A drone's camera hangs between two hollow black cheeks, and thin leads run up inside one of them. Both cheeks are open at the back, and this part closes that opening. Measured from the lower rear edge of a cheek, the opening starts 1.2 mm up and rises to 11.3 mm. There it turns rearward for 7 mm under a post, then climbs the post's back to 22.5 mm. It lies between two walls and is 4.3 mm wide at the cheek's back and 4.5 mm at the post's. Above it, a notch 4.2 mm wide and 3.8 mm deep in the post's top wall, open to the back, runs on to the underside of the aircraft's nose at 23.7 mm. The leads, 1.1 mm thick, go up through this notch. The cheeks are mirror images. The part carries no load, but it is seen from behind and must keep the leads in. Two go into each aircraft, 200,000 a year.

The opening is one narrow path with two corners, so the cover is one stepped strip of black ABS, 1 mm thick. It fills the path flush with the cheek's back and the post's back, and lies 0.2 mm inside the post's underside.

At 4.2 mm wide it has 0.05 to 0.15 mm on each side. That is close enough to look shut and to hold by adhesive, which suits a part without load and saves screws in so small a space.

The mould parts in the middle of the width, and both halves narrow by 1° from there. The strip is therefore the same on both sides of its middle plane, and one part fits the left and the right cheek. At its full width the strip stops 0.25 mm short of the level of the post's top wall, so it cannot jam as it is pushed in from behind. But that wall is notched right above the strip, so a plain end leaves a gap 1.45 mm high under the nose, which shows and can let a 1.1 mm lead slip out. The upper end therefore has a tongue 3.9 mm wide, 1.2 mm high and as thick as the strip, which closes the notch at the back, leaves 2.8 mm of its depth for the leads and ends 0.25 mm below the nose.

The model, in build123d:

```python
"""Cheek cover. x = 0 is the middle of its width, y runs to the rear and z up; the cheek's lower rear edge lies at y = -62, z = 9.6."""

import math
from build123d import *

WALL = 1.2  # of the cheek and the post
THIN = 1.0  # of this cover
DRAFT = 1.0
SNUG = 0.1  # between mouldings that stay
NOSE_FLOOR = 33.3
CHEEK_IN = 17.2
CHEEK_RIM = 24
CHEEK_BACK = -62
CHEEK_FOOT = 9.6
POST_BACK = -55
POST_FOOT = 20.9
TONGUE = 3.9  # width of the upper end, which closes the notch in the post's top wall


def outline(corners, inset=0):
    """A flat face through the corners, each rounded by its radius."""
    points = [c[:2] for c in corners]
    clockwise = sum(a[0] * b[1] - a[1] * b[0] for a, b in zip(points, points[1:] + points[:1])) < 0
    with BuildSketch() as sketch:
        Polygon(*(points[::-1] if clockwise else points), align=None)
        for u, v, radius in (c for c in corners if len(c) > 2 and c[2]):
            fillet(sketch.vertices().sort_by_distance((u, v, 0))[0], radius)
        if inset:
            offset(amount=-inset, kind=Kind.INTERSECTION)
    return sketch.face()


def prism(shape, start, end, lean=0, plane=Plane.XY):
    """Corners or a face, extruded from start to end across the plane, and narrowing by the draft angle lean."""
    face = plane.offset(start) * (shape if isinstance(shape, Face) else outline(shape))
    way = plane.z_dir * math.copysign(1, end - start)
    with BuildPart() as part:
        extrude(face, amount=abs(end - start), dir=way)
        if lean:
            draft([f for f in part.faces() if abs(f.normal_at().dot(way)) < 0.01], Plane(face.center(), z_dir=way), lean)
    return part.solid()


def across(shape, x0, x1, lean=0):
    return prism(shape, x0, x1, lean, Plane.YZ)


def oblong(u0, u1, v0, v1, radius=0):
    return [(u0, v0, radius), (u1, v0, radius), (u1, v1, radius), (u0, v1, radius)]


def block(x0, x1, y0, y1, z0, z1, lean=0, radius=0):
    return prism(oblong(x0, x1, y0, y1, radius), z0, z1, lean)


corners = [(CHEEK_BACK, CHEEK_FOOT + 1.35), (CHEEK_BACK, POST_FOOT + 0.2), (POST_BACK, POST_FOOT + 0.2), (POST_BACK, NOSE_FLOOR - 0.25), (POST_BACK - THIN, NOSE_FLOOR - 0.25),
           (POST_BACK - THIN, POST_FOOT + 0.2 + THIN), (CHEEK_BACK - THIN, POST_FOOT + 0.2 + THIN), (CHEEK_BACK - THIN, CHEEK_FOOT + 1.5)]
half = (CHEEK_RIM - CHEEK_IN - 2 * WALL - SNUG) / 2 - 0.05
with BuildPart() as cover:
    add([across(corners, 0, half, DRAFT), across(corners, 0, -half, DRAFT)])
    add([block(x0, x1, -90, 0, NOSE_FLOOR - WALL - 0.25, 40) for x0, x1 in ((-9, -TONGUE / 2), (TONGUE / 2, 9))], mode=Mode.SUBTRACT)  # leaves the tongue

result = cover.part
```
